- Takes the heat of a drone's motor controller board, about 20 W at full lasting load, into air of up to 40 °C.
- Datum: the base plate's upper face and the board's centre.
- The plate is 64 mm wide here, and there is open air beyond it on both sides.
- The board is 60 mm wide, with its underside at 3.9 mm. Under it, power transistors 1.05 mm high stand in two rows at x = ±21.9 mm, out to y = ±20.2 mm.
- Four M3 screws on a 30.5 mm square come up through the plate. A nut and a rubber grommet on each take 2.7 mm of the height under the board.
- The grommets are soft, so the board can't be pressed down hard. An insulating gap filler that cures in place is available.
- Capacitors stand ahead of the board and behind it, from y = ±22.5 mm. Other structure begins at y = ±24 mm.
- 10,000 a year.

The section can be the same all along y, so one extrusion in 6063 gives the whole shape. It is sawn to 43 mm, which covers the transistor rows and stays 1 mm clear of the capacitors at 22.5 mm. Four 3.2 mm holes are drilled, and the piece is anodised.

Under the nuts the web is 1.2 mm thick, all that the height leaves. The nuts clamp it to the plate. From x = 18.7 mm outward it steps up to a land 2 mm high under each row. That leaves 1.9 mm to the board and 0.85 mm under the transistors for the filler, which needs no pressure.

The heat then runs sideways to three fins a side. They start at 30.8 mm, just outside the board, and reach 38.4 mm, mostly beyond the plate's edge. They are 1.2 mm thick with 2 mm gaps, and 8 mm high overall. Whether they shed 20 W in flight has to be tested.

The part in build123d (millimetres):

```python
"""Heat spreader. The speed controller's heat sink: the lowest layer of the stack, clamped by its four nuts. It stands on z = 0."""

from build123d import *

M3_CLEAR = 3.2
STACK_PITCH = 30.5  # standard 30.5 board pattern, M3
SINK_L, SINK_WEB, SINK_LAND_X, SINK_LAND_H = 43, 1.2, 18.7, 2  # the lands lie under the two rows of bridges
FINS, FIN_X, FIN_T, FIN_PITCH, FIN_TOP = 3, 30.8, 1.2, 3.2, 8


def rounded(corners):
    """The face inside corners given as (x, y, radius)."""
    with BuildSketch(mode=Mode.PRIVATE) as sketch:
        with BuildLine():
            Polyline([c[:2] for c in corners], close=True)
        make_face()
        for x, y, radius in corners:
            if radius:
                fillet(sketch.vertices().sort_by_distance((x, y, 0))[0], radius)
    face = sketch.face()
    return face if face.normal_at().Z > 0 else -face


def both_sides(half):
    """Corners of a shape that is symmetric about x = 0, from those of its right half."""
    return half + [(-x, y, radius) for x, y, radius in reversed(half) if x]


def pair(x, y):
    return [(-x, y), (x, y)]


def four(x, y):
    return pair(x, -y) + pair(x, y)


STACK_HOLES = four(STACK_PITCH / 2, STACK_PITCH / 2)


def sink_section():
    """Corners (x, z) of the extrusion: a web under the stack nuts, a land under each row of bridges, and fins beside the board."""
    half = [(FIN_X + (FINS - 1) * FIN_PITCH + FIN_T, 0, 0.5)]
    for x in [FIN_X + k * FIN_PITCH for k in reversed(range(FINS))]:
        half += [(x + FIN_T, SINK_LAND_H, 0.8)] * (len(half) > 1) + [(x + FIN_T, FIN_TOP, 0.5), (x, FIN_TOP, 0.5), (x, SINK_LAND_H, 0.8)]
    return both_sides(half + [(SINK_LAND_X, SINK_LAND_H, 0.4), (SINK_LAND_X - 0.2, SINK_WEB, 0.4)])


with BuildPart() as spreader:
    with BuildSketch(Plane.XZ):
        add(rounded(sink_section()))
    extrude(amount=SINK_L / 2, both=True)
    with Locations(STACK_HOLES):
        Hole(M3_CLEAR / 2)

result = spreader.part
```
